In a small touchscreen device the lens is held to its frame round the edge, and as little backlight as possible may leak past. This part makes that joint. Sizes in mm from the lens's centre, seen from the front.

- Lens: 44.2 x 39.2, corner radius 9.1. A recess in its back leaves a flat rim 0.75 wide at the sides and 1.9 at top and bottom.
- Gap between rim and frame shelf: 0.2.
- Display: lies in the joint or just behind it, from x -22.85 to 20.85 and from -17.2 to 17.2 in height, corner radius 7.
- The frame has no shelf left of x -20.2, where the display hooks in.
- Yearly need: 10,000.

The gap is 0.2 mm and the rim is narrow, so a thin film with adhesive on both faces does the job where liquid glue could creep onto the display. It is black PET, 0.2 mm thick, and blocks the light. The film core keeps such narrow strips in shape while they are laid down.

The outside follows the lens exactly. The opening is 44.1 x 34.8 mm, 0.2 clear of the display all round. Because the display sits 1 mm to the left, the right-hand strip is 1.05 mm wide and bonds on the 0.75 mm of rim there. The top and bottom strips are 2.2 mm wide and do most of the holding.

On the left there is neither shelf nor room, so the tape stops at x -18.5 and forms a C. Dust and a little light could pass at that open side.

The model, in OpenSCAD:

```openscad
// Lens tape.

$fn = 96;

WIDTH = 50;
HEIGHT = 45;
CORNER = 12;
LENS_INSET = 2.9;
TAPE_T = 0.2;
PANEL = [41.7, 34.4, 7];
PANEL_PLAY = 0.2;
LEDGE_L = 2;
BACKLIGHT = [PANEL[0] + LEDGE_L, PANEL[1], PANEL[2]];
TAPE_END = -18.5;

// Width, height and corner radius of the body's outline, set in all round.
function outline(inset = 0) =
    [WIDTH - 2 * inset, HEIGHT - 2 * inset, CORNER - inset];

// A rounded rectangle's sizes, set out all round.
function grown(size, by) =
    [size[0] + 2 * by, size[1] + 2 * by, size[2] + by];

// A centred rectangle from its width, height and corner radius.
module rounded_rectangle(size) {
    offset(r = size[2])
        square([size[0] - 2 * size[2], size[1] - 2 * size[2]], center = true);
}

module tape() {  // open at the display's ledge
    linear_extrude(TAPE_T)
        difference() {
            rounded_rectangle(outline(LENS_INSET));
            translate([-LEDGE_L / 2, 0])
                rounded_rectangle(grown(BACKLIGHT, PANEL_PLAY));
            translate([TAPE_END - WIDTH, -HEIGHT / 2])
                square([WIDTH, HEIGHT]);
        }
}

tape();
```
